A machine spindle runs in two taper roller bearings inside one through bore of 100 mm. This part keeps their outer rings apart. The rings' backs face each other 185.25 mm apart; each back is a flat face from 82.4 to 97 mm in diameter.

Cutting pushes the front ring backwards with 3 kN, on top of the clamping of the rings. A 12 mm index switch enters radially 65.25 mm behind the front ring's back and must reach the spindle, which is 53 mm thick there and turns. The bearings are greased. The part must slide in by hand. Twelve a year.

The spacer is a plain sleeve in compression, turned from C45 hollow bar so that little is cut away. Its length is 185.25 mm, and what matters is that both ends are parallel, since they square up the bearing rings.

The outside is 99.8 mm, 0.1 mm clear all round, so it slides through the bore without scraping it. The bore of 86 mm leaves a wall of 6.9 mm. After the 0.8 mm chamfers the ends still bear on about 1,360 mm² of the rings' flat backs, so 3 kN presses with only 2 MPa.

One 14 mm hole, 65.25 mm from the front end, lets the 12 mm switch through with 1 mm to spare around it. It goes through one wall only. The sleeve is turned to line the hole up when it is fitted.

The model, in CadQuery:

```python
"""Cup spacer."""

import cadquery as cq

BORE = 100
INDEX_X = 880  # index switch
TAPER_T = 22.75
FRONT_CONE_X, REAR_CUP_X = 792, 1000
FRONT_CUP_X = FRONT_CONE_X + TAPER_T
LEAD_IN = 0.8

length = REAR_CUP_X - FRONT_CUP_X
part = (
    cq.Workplane("XY")
    .circle((BORE - 0.2) / 2)
    .circle(86 / 2)
    .extrude(length)
    .faces("<Z or >Z")
    .edges()
    .chamfer(LEAD_IN)
)
drill = (
    cq.Workplane("YZ", origin=(0, 0, INDEX_X - FRONT_CUP_X))
    .circle(14 / 2)
    .extrude(BORE / 2)
)

result = part.cut(drill)
```
